Each tooth of a twelve-tooth stator carries a coil, and the coil needs a former that insulates it and brings its two ends to a circuit board.

Take the tooth's axis and the core's middle as datum. The tooth is 10 mm wide and the core 50 long, give or take 0.3. The former slides on from outside. It may occupy radius 35.25 to 50 beside the core, and up to 52 behind it, and must stay within 15° of the tooth's axis, less 0.25 mm for a paper liner on each side.

It takes 64 turns of wire, 0.83 over the enamel. Two knurled pins, 1.2 by 10, are pressed in 8 mm apart. The board lies 38.5 mm behind the core's middle, with its pin holes and a 2.3 mm locating hole between them at radius 48.85.

The winding reaches 145 °C on a 400 V supply. Quantity: 60,000 a year.

At 145 °C, with thin walls and wire tension on them, I choose PPS with 40% glass, injection moulded.

The hole is 10.2 by 50.8, so it passes the longest core. The tube's side walls are about 1 mm, since every tenth there is lost to copper. Its ends are crowned by 0.5, so the wire lies down tightly as it turns the corner. The cheeks are 1 mm thick and follow the wedge of the slot: 18.1 wide at the inner end and 24.5 at the outer. A radius of 0.4 at their roots strengthens them and fits under the first turn.

At the rear, a block on the outer cheek holds the two pins 3.5 deep. Between them a post carries the board at 38.5, and a tongue on the inner cheek supports it at the same height. The post ends in a 2 mm peg that stands out further than the pins, so the board finds the peg first and the pins then enter without bending.

The model, in build123d:

```python
"""Bobbin. z runs out along the tooth, from 0 at radius 35.25; y runs to the motor's rear, from 0 at the core's middle."""

import math
from build123d import *

SHEET, SHEETS = 0.5, 100
STACK = SHEET * SHEETS
STACK_PLAY = 0.3  # a stack's length strays by half a sheet
TOOTH_W = 10
BOBBIN_H, BOBBIN_WALL, BOBBIN_PLAY, CHEEK_T = 13, 1.1, 0.2, 1
BOBBIN_CROWN, BOBBIN_DRAFT = 0.5, 0.6
CHEEK_ROOT_R = 0.4  # the corner turn lies in it
CHEEK_W, CHEEK_L = (18.1, 24.5), (66, 68)  # inner and outer cheek
BLOCK_W, BLOCK_T, BLOCK_Y = 11, 3.2, (30, 35)  # on the outer cheek; it holds the coil's two pins
PIN_D = 1.2
PIN_DEEP = 3.5
PIN_TIGHT = 0.01
PIN_PITCH = 8
PIN_Z = BOBBIN_H - CHEEK_T + BLOCK_T / 2
POST_D, POST_Y, PEG_D, PEG_L, TONGUE_W = 3, 38.5, 2, 4.5, 4  # the board lies on posts and tongues, and finds the pegs before the pins


def tan(degrees):
    return math.tan(math.radians(degrees))


BOBBIN_HOLE = TOOTH_W + BOBBIN_PLAY, STACK + BOBBIN_PLAY + 2 * STACK_PLAY


def bobbin_tube():
    """Its ends are crowned, for the wire and for the mould's slides."""
    x, y = TOOTH_W / 2 + BOBBIN_WALL, STACK / 2 + STACK_PLAY + BOBBIN_WALL + 0.3
    with BuildSketch() as section:
        with BuildLine():
            ends = [ThreePointArc((-x, side * y), (0, side * (y + BOBBIN_CROWN)), (x, side * y)) for side in (1, -1)]
            Line(ends[0] @ 0, ends[1] @ 0)
            Line(ends[0] @ 1, ends[1] @ 1)
        make_face()
        fillet(section.vertices(), 1.5)
    return section.sketch


def round_tube(builder):
    """The edges in which the tube meets the cheeks."""
    outline = bobbin_tube().wire()
    return [edge for edge in builder.edges() - builder.edges().filter_by(Axis.Z) if outline.distance_to(tuple(edge @ 0.5)[:2]) < 0.01]


def bobbin_window(reach):
    """The room between the cheeks, which opens to both sides by the slides' draft."""
    low, high, opens = CHEEK_T, BOBBIN_H - CHEEK_T, reach * tan(BOBBIN_DRAFT)
    with BuildPart() as window:
        with BuildSketch(Plane.XZ):
            Polygon((0, low), (reach, low - opens), (reach, high + opens), (0, high), (-reach, high + opens), (-reach, low - opens), align=None)
        extrude(amount=CHEEK_L[1], both=True)
    return window.part


def across_pins(y):
    """The plane across the bobbin's pins; it faces the board, and its origin lies on the peg's axis."""
    return Plane((0, y, PIN_Z), x_dir=(1, 0, 0), z_dir=(0, 1, 0))


with BuildPart() as bobbin:
    for width, length, z in zip(CHEEK_W, CHEEK_L, (0, BOBBIN_H - CHEEK_T)):
        with BuildSketch(Plane.XY.offset(z)):
            RectangleRounded(width, length, 4)
        extrude(amount=CHEEK_T)
    Box(TONGUE_W, POST_Y, CHEEK_T, align=(Align.CENTER, Align.MIN, Align.MIN))
    with Locations((0, BLOCK_Y[0], PIN_Z)):
        Box(BLOCK_W, BLOCK_Y[1] - BLOCK_Y[0], BLOCK_T, align=(Align.CENTER, Align.MIN, Align.CENTER))
    add(bobbin_window(CHEEK_W[1]), mode=Mode.SUBTRACT)
    extrude(bobbin_tube(), amount=BOBBIN_H, dir=(0, 0, 1))
    fillet(round_tube(bobbin), CHEEK_ROOT_R)
    with BuildSketch():
        Rectangle(*BOBBIN_HOLE)
    extrude(amount=BOBBIN_H, taper=-BOBBIN_DRAFT, mode=Mode.SUBTRACT)
    with BuildSketch(Plane.XY.offset(PIN_Z)):  # post and peg
        tip = POST_Y + PEG_L
        Polygon((0, BLOCK_Y[1]), (POST_D / 2, BLOCK_Y[1]), (POST_D / 2 - 0.05, POST_Y), (PEG_D / 2, POST_Y), (PEG_D / 2 - 0.05, tip - 1), (PEG_D / 4, tip), (0, tip), align=None)
    revolve(axis=Axis((0, 0, PIN_Z), (0, 1, 0)))
    with BuildSketch(across_pins(BLOCK_Y[1])):
        with GridLocations(PIN_PITCH, 0, 2, 1):
            Circle((PIN_D - PIN_TIGHT) / 2)
    extrude(amount=-PIN_DEEP, mode=Mode.SUBTRACT)

result = bobbin.part
```
